Inside a sealed robot hull, the battery and two equipment trays need firm screw points that don't pierce the floor. Design the rail that gives them; two per robot, 400 a year.

Take y from the robot's middle, rearward, and heights from the floor's upper face. The floor is 3 mm stainless 304 sheet, flat from y = -377.5 to 448. M6 screws come down on the rail's centre line at y = -367, -149, -98, 108, 307 and 417, and reach up to 7 mm below the trays' undersides. A cross wall at y = -130 leaves an opening 35 mm wide and 11 mm high for the rail.

The battery weighs 14 kg. A hard knock on the robot adds about 190 N along the floor, shared by both rails. The hull is welded and then coated.

Six threads in line and a flat seat are all this part needs, so it is a length of flat bar: 25 × 8 mm, 809 mm long, sawn, then drilled and tapped in a jig. Stainless 304 matches the floor it is welded to.

The 8 mm height comes from the screws. The longest reach 7 mm down, so their tips stop 1 mm above the floor. The threads run right through the bar, which is easier to tap than blind holes, and the floor sheet closes them underneath.

In the cross wall's opening the bar has 5 mm to spare on each side and 3 mm above. It runs from y = -377, where the floor becomes flat, to 432, which leaves 10 mm beyond the first hole's centre and 15 mm beyond the last. The load of about 100 N per rail is small for M6 threads.

The model, in FreeCAD:

```python
"""Floor rail."""

import FreeCAD as App
import Part
from FreeCAD import Vector

RAIL_W, RAIL_H, RAIL_FRONT, RAIL_REAR = 25, 8, -377, 432
TRAY_EDGE = 9
DRIVER_TRAY_Y = 5
DRIVER_TRAY_L = 224
CONTROL_TRAY_Y = 362
CONTROL_TRAY_L = 128
BATTERY_Y = -258
ROD_STEP = 109


def holes(shape, d, places):
    """Through holes along z."""
    return shape.cut([Part.makeCylinder(d / 2, RAIL_H + 2, Vector(x, y, -1)) for x, y in places])


DRIVER_TRAY_HOLES = (TRAY_EDGE - DRIVER_TRAY_L / 2, DRIVER_TRAY_L / 2 - TRAY_EDGE)
CONTROL_TRAY_HOLES = (TRAY_EDGE - CONTROL_TRAY_L / 2, CONTROL_TRAY_L / 2 - TRAY_EDGE)
ROD_HOLES = (-ROD_STEP, ROD_STEP)
RAIL_HOLES = sorted(middle + y for middle, ys in ((DRIVER_TRAY_Y, DRIVER_TRAY_HOLES), (BATTERY_Y, ROD_HOLES), (CONTROL_TRAY_Y, CONTROL_TRAY_HOLES)) for y in ys)


def make_floor_rail():
    rail = Part.makeBox(RAIL_W, RAIL_REAR - RAIL_FRONT, RAIL_H, Vector(-RAIL_W / 2, RAIL_FRONT, 0))
    return holes(rail, 6, [(0, y) for y in RAIL_HOLES])  # M6


result = make_floor_rail()
Part.show(result)
```
